Two sealed 6206 ball bearings (30 x 62 x 16 mm) carry the axle of a robot's drive wheel. They sit in one straight 62 mm bore, between a shoulder and a circlip. A ring is needed to keep their outer rings apart.

- Gap between the bearings: 18 mm.
- The seals reach out to 51.5 mm diameter and mustn't be touched.
- A sleeve of 37 mm diameter and the same length turns with the axle, inside the ring.
- Side force from the tyre: about 520 N, either way.
- The ring has to slide in by hand after the first bearing.
- Sealed, greased space.
- Yearly need: 600.

The ring may touch only the bearings' outer rings, so its bore has to lie between the seals at 51.5 mm and the housing at 62 mm. I choose 55 mm. That clears the seals and stands 9 mm off the turning sleeve. The outside is 61.8 mm, a loose fit that slides in by hand; the bearings need no centring from it.

Length is the size that counts. At 18 mm it must match the inner sleeve closely, because a difference greater than the circlips' small play would load the balls sideways. Both faces have to be parallel for the same reason.

Turning from C45 tube gives that cheaply and wastes little metal. With their edges broken, the end faces keep some 440 mm², so 520 N is only about 1.2 MPa. The 0.5 mm chamfers keep burrs off the bearings. An oil film is finish enough in a greased housing.

CAD program (FreeCAD, mm):

```python
"""Outer spacer."""

import FreeCAD as App
import Part
from FreeCAD import Vector

LEAD_IN = 0.5
WHEEL_BEARING = (30, 62, 16)  # 6206; the bearings' journals (k6) and seats (H7) are drawn at their nominal sizes
BEARING_V = (318, 352)

SPACER_L = BEARING_V[1] - BEARING_V[0] - WHEEL_BEARING[2]

outside = Part.makeCylinder((WHEEL_BEARING[1] - 0.2) / 2, SPACER_L)
inside = Part.makeCylinder(55 / 2, SPACER_L + 2, Vector(0, 0, -1))
spacer = outside.cut(inside)

rims = [e for e in spacer.Edges if isinstance(e.Curve, Part.Circle)]
result = spacer.makeChamfer(LEAD_IN, rims)
Part.show(result)
```
